A cook tips a hot cooking drum with an upright lever, and unlocks it by lifting a ball at the lever's end with the same hand. The lever needs a grip.

Measured down from the end of the lever tube:
- tube 16 mm outside, smooth, free for 170 mm
- above the end, on the same axis, a 15 mm hexagon and then the 32 mm ball, whose underside is 11 mm up; it lifts 9 mm, and both must stay reachable
- the hand pushes and pulls with up to 80 N in use, 200 N in misuse

The hand is often wet or greasy, and needs something to pull against while it lifts the ball. The grip must not turn or creep along the tube. It is washed daily with hot water and detergent. 400 a year.

A greasy hand needs a soft surface and ends that stop it from sliding. The grip is moulded in nitrile rubber (NBR) of 60 Shore A, which stands cooking oil as well as hot water and detergent. EPDM rubber stands hot water and detergent well, but it resists cooking oil poorly, and wiping doesn't reach the oil that creeps in along the tube. There EPDM swells, and about 17 % by volume takes up the whole stretch of the grip on the tube.

The bore is 15.2 mm on a 16 mm tube. The rubber is stretched by about 5 %, which is not enough to hold it without glue. At 60 Shore A it presses on the tube with about 0.08 N/mm², or 530 N over the whole length. With a dry friction of 0.5 it turns at about 2.1 N m, and sooner when wet; a hand that pushes with 80 N on the beak, 35 mm out, brings 2.8 N m. So the grip is glued to the tube over its whole length with a nitrile rubber adhesive, and pushed on while the glue is wet. Even 200 N on the beak, 7 N m, then asks only 0.13 N/mm² of the glue. The bore runs right through, so the hexagon and ball stay free above it. The wall is about 7 mm, for an outside of 29 mm.

At 131 mm long there is room for a full hand. A 33 mm rim at the bottom and a 32 mm head at the top keep the hand in place. From the head a beak reaches 44 mm out from the axis, 18 mm wide and 10 mm thick. The forefinger rests on it while the ball is lifted. A core pin forms the bore in the mould.

CAD program (CadQuery, mm):

```python
"""Grip. Nitrile rubber (NBR) of 60 Shore A, glued to the lever tube over its whole length."""

import cadquery as cq

GRIP_D = 29
GRIP_L = 131
GRIP_RIM = (33, 4)
GRIP_HEAD = (32, 18)
GRIP_BORE = 15.2
BEAK_L, BEAK_W, BEAK_T = 44, 18, 10


def grip_body():
    """The grip's outside. z = 0 is the top of its head, level with the end of the lever tube; the beak, a rest for the forefinger, points along +x and rises 1 mm higher."""
    (rim_d, rim), (head_d, head) = GRIP_RIM, GRIP_HEAD
    grip = (
        cq.Workplane("XZ")
        .polyline([
            (0, -GRIP_L),
            (rim_d / 2, -GRIP_L),
            (rim_d / 2, rim / 2 - GRIP_L),
            (GRIP_D / 2, rim - GRIP_L),
            ((GRIP_D - 1) / 2, -head - 20),
            (GRIP_D / 2, -head - 3),
            (head_d / 2, -head),
            (head_d / 2, 0),
            (0, 0),
        ])
        .close()
        .revolve(360, (0, 0), (0, 1))
        .faces(">Z")
        .edges("%CIRCLE")
        .fillet(5)
    )
    beak = (
        cq.Workplane("XZ")
        .moveTo(9, -BEAK_T / 2 - 2)
        .threePointArc((BEAK_L * 0.55, -BEAK_T / 2 + 1), (BEAK_L - BEAK_T / 2, -BEAK_T - 1))
        .offset2D(BEAK_T / 2)
        .extrude(BEAK_W / 2, both=True)
        .faces("|Y")
        .edges()
        .fillet(3.5)
    )
    return grip.union(beak)


bore = cq.Workplane("XY").circle(GRIP_BORE / 2).extrude(-GRIP_L)

result = grip_body().cut(bore)
```
